- Holds an end stop against which round parts are pushed home by hand.
- Datum: the top of a fixture bar, 20 mm wide and 8 mm thick, at a countersunk M6 hole drilled from below.
- The stop is a 6 mm plate standing on the bar against this part's front. Its 5.5 mm holes are 8, 26, 44 and 62 mm high, and it can be raised by one 18 mm step.
- Room: the bar ends 12 mm in front of the hole, and a neighbour's foot begins 7 mm behind it. Workpieces pass 100 mm above.
- Load: 50 N toward the front, 107 mm up, or 125 mm with the stop raised.
- 100 a year.

With the plate's 6 mm taken off the front, 13 mm of depth is left. A 20 x 12 mm flat bar fits and is flush with the fixture bar's sides, so it only needs sawing and tapping.

The worst push is 50 x 125 = 6.3 N m at the foot. In a section 12 mm deep, with the M6 hole in it, that is about 13 MPa. Tipping over the front edge needs 6.3 / 0.006, about 1 kN, from the foot screw. An M6 holds that easily in 12 mm of thread.

Two M5 threads go through at 26 and 44 mm. They meet the plate's middle holes in the low position and its two lowest holes after one step up. The push draws the plate off the post, so these two screws hold it. With the stop raised, the plate pries on its lower edge, 18 mm up: 50 x 107 / 26 is about 210 N in the upper screw, even if it works alone, and an M5 holds that easily. The post is 72 mm high, which stays well below the work. Its 28 mm above the upper screw back the plate only against a knock from the front.

The part in CadQuery (millimetres):

```python
"""Stop post. The fixture bar's top is z = 0, its M6 hole is at x = 0, y = -302, and y runs to the rear."""

import cadquery as cq


def row(count, pitch, centre=0):
    return [centre + (i - (count - 1) / 2) * pitch for i in range(count)]


PITCH = {3: 0.5, 4: 0.7, 5: 0.8, 6: 1, 8: 1.25, 10: 1.5}
DRILL_POINT = 0.3  # height of a 118 degree point over its diameter
BAR_W = 20
STAND_H = 72
PEN_Y = (-296, -148)
STOP_POST_Y = (-308, PEN_Y[0])
STOP_HOLES = [(0, z) for z in row(4, 18, 35)]
STOP_SCREWS = STOP_HOLES[1:3]


def tapped_hole(plane, d, depth):
    """A blind tapped hole, upwards from the plane's origin, with its tap drill's point."""
    drill_d = round(d - PITCH[d], 1)
    drill_depth = depth + 3 * PITCH[d]
    return (
        cq.Workplane(plane)
        .polyline([
            (0, 0),
            (d / 2, 0),
            (d / 2, depth),
            (drill_d / 2, depth),
            (drill_d / 2, drill_depth),
            (0, drill_depth + drill_d * DRILL_POINT),
        ])
        .close()
        .revolve(360, (0, 0), (0, 1))
    )


STOP_POST_SCREW = (0, sum(STOP_POST_Y) / 2, 0)

post = (
    cq.Workplane("XY", origin=STOP_POST_SCREW)
    .box(BAR_W, STOP_POST_Y[1] - STOP_POST_Y[0], STAND_H, centered=(True, True, False))
    .copyWorkplane(cq.Workplane("XZ", origin=(0, STOP_POST_Y[0], 0)))
    .pushPoints(STOP_SCREWS)
    .hole(5)
    .cut(tapped_hole(cq.Plane.named("XZ", origin=STOP_POST_SCREW), 6, 13.5))
)

result = post
```
